Pairs of crossed legs open a lamp unit inside a sewer liner. Each leg hinges at its root, crosses its partner and ends in a plug-in foot. Distances run along the leg from the root hinge; the pair's middle plane is the side datum.

- Root: 10 mm pin in a 36 mm wide slot, centred 21 mm off the middle plane.
- Crossing: 14 mm pin at 160, with the partner mirrored on the other side. Both hinges need room for pressed bushes.
- A lamp post with a 10 mm shank is welded through at 260.
- Foot: a 28.9 mm spigot, 50 long, with a 32 mm collar, enters at 530 on the middle plane. A 6 mm pin locks it at 505.
- The wheels' axle is at 720. Design load there: 470 N square to the pipe, with the leg at 61.5°.
- Washed after every job; no water may stay inside.
- 240 a year, all alike.

The foot's load bends the leg most at the crossing: 470 × cos 61.5° × 560, about 126 N m. A 32 × 2 stainless tube has 1,057 mm³ left there beside a 22 mm cross hole. That gives about 120 MPa, against a yield of about 205.

The root is 21 mm off the middle plane and the foot is on it, so the tube jogs across with two 8° bends of 160 mm radius. The jog starts at 295, beyond the lamp post, so all hinge holes lie on a straight length and can be drilled in one jig. It ends at 467, before the foot's seat begins.

That seat is reamed to 29 mm for 55 mm, which leaves a 1.5 mm wall. Cross holes of 16 and 22 take welded bosses for the bushes. Four 7 mm holes on the outward side let wash water out, but the last is at 239. In a leg that points down, water that gets past them runs on through the foot's hollow spigot, and the foot's closed end cap holds back up to 0.3 litres. As drawn, the leg therefore misses the need that no water stays inside. No hole in the leg can empty the foot below it. The foot's designer is therefore asked for two 7 mm holes in the end cap, 10 mm either side of its centre on the line square to the axle, so that one is lowest whichever way round the foot is plugged in. They reach 10 + 3.5 = 13.5 mm from the centre, and the cap's inside radius is 13.8 mm, so no more than drops stay. The leg meets the need only with these two holes, so the cap must get them before the leg is made.

CAD program (FreeCAD, mm):

```python
"""Leg. Y runs along it from the root hinge, and Z points outward. X is 0 at the root's centre, so the pair's middle plane lies at X = -21."""

import math
import FreeCAD as App
import Part
from FreeCAD import Vector

CROSS_AT = 160
STUD_AT = 260
LEG_D, LEG_SIDE, LEG_TAIL, LEG_END = 32, 21, 14, 530
LEG_WALL = 2
JOG_AT, JOG_ANGLE, JOG_R = 295, 8, 160
DRAIN_D, DRAINS = 7, (188, 205, 222, 239)
ROOT_BOSS = 16
PIVOT_BOSS = 22
LEG_SEAT = 29
LOCK_PIN, LOCK_AT, SEAT_LONG = 6, 505, 55
LEG_STUD = 10
JOG_RUN = (LEG_SIDE - 2 * JOG_R * (1 - math.cos(math.radians(JOG_ANGLE)))) / math.sin(math.radians(JOG_ANGLE))
JOG_END = JOG_AT + 2 * JOG_R * math.sin(math.radians(JOG_ANGLE)) + JOG_RUN * math.cos(math.radians(JOG_ANGLE))


def inward(angle):
    """The point on the jog's first bend, at an angle from its start."""
    a = math.radians(angle)
    return Vector(-JOG_R * (1 - math.cos(a)), JOG_AT + JOG_R * math.sin(a), 0)


def back(angle):
    """The point on the jog's second bend, at an angle from its end."""
    a = math.radians(angle)
    return Vector(-LEG_SIDE + JOG_R * (1 - math.cos(a)), JOG_END - JOG_R * math.sin(a), 0)


path = Part.Wire([
    Part.LineSegment(Vector(0, -LEG_TAIL, 0), inward(0)).toShape(),
    Part.Arc(inward(0), inward(JOG_ANGLE / 2), inward(JOG_ANGLE)).toShape(),
    Part.LineSegment(inward(JOG_ANGLE), back(JOG_ANGLE)).toShape(),
    Part.Arc(back(JOG_ANGLE), back(JOG_ANGLE / 2), back(0)).toShape(),
    Part.LineSegment(back(0), Vector(-LEG_SIDE, LEG_END, 0)).toShape(),
])


def rod(radius):
    """A solid round bar along the path."""
    profile = Part.Wire([Part.makeCircle(radius, Vector(0, -LEG_TAIL, 0), Vector(0, 1, 0))])
    return path.makePipeShell([profile], True, False)


part = rod(LEG_D / 2).cut(rod(LEG_D / 2 - LEG_WALL))

holes = []
for at, d in ((0, ROOT_BOSS), (CROSS_AT, PIVOT_BOSS), (STUD_AT, LEG_STUD)):
    holes.append(Part.makeCylinder(d / 2, 2 * LEG_D, Vector(-LEG_D, at, 0), Vector(1, 0, 0)))
for at in DRAINS:
    holes.append(Part.makeCylinder(DRAIN_D / 2, LEG_D, Vector(0, at, 0)))
holes.append(Part.makeCylinder((LOCK_PIN + 0.1) / 2, 2 * LEG_D, Vector(-LEG_SIDE, LOCK_AT, -LEG_D)))
holes.append(Part.makeCylinder(LEG_SEAT / 2, 2 * SEAT_LONG, Vector(-LEG_SIDE, LEG_END - SEAT_LONG, 0), Vector(0, 1, 0)))
for hole in holes:
    part = part.cut(hole)

result = part.removeSplitter()
Part.show(result)
```
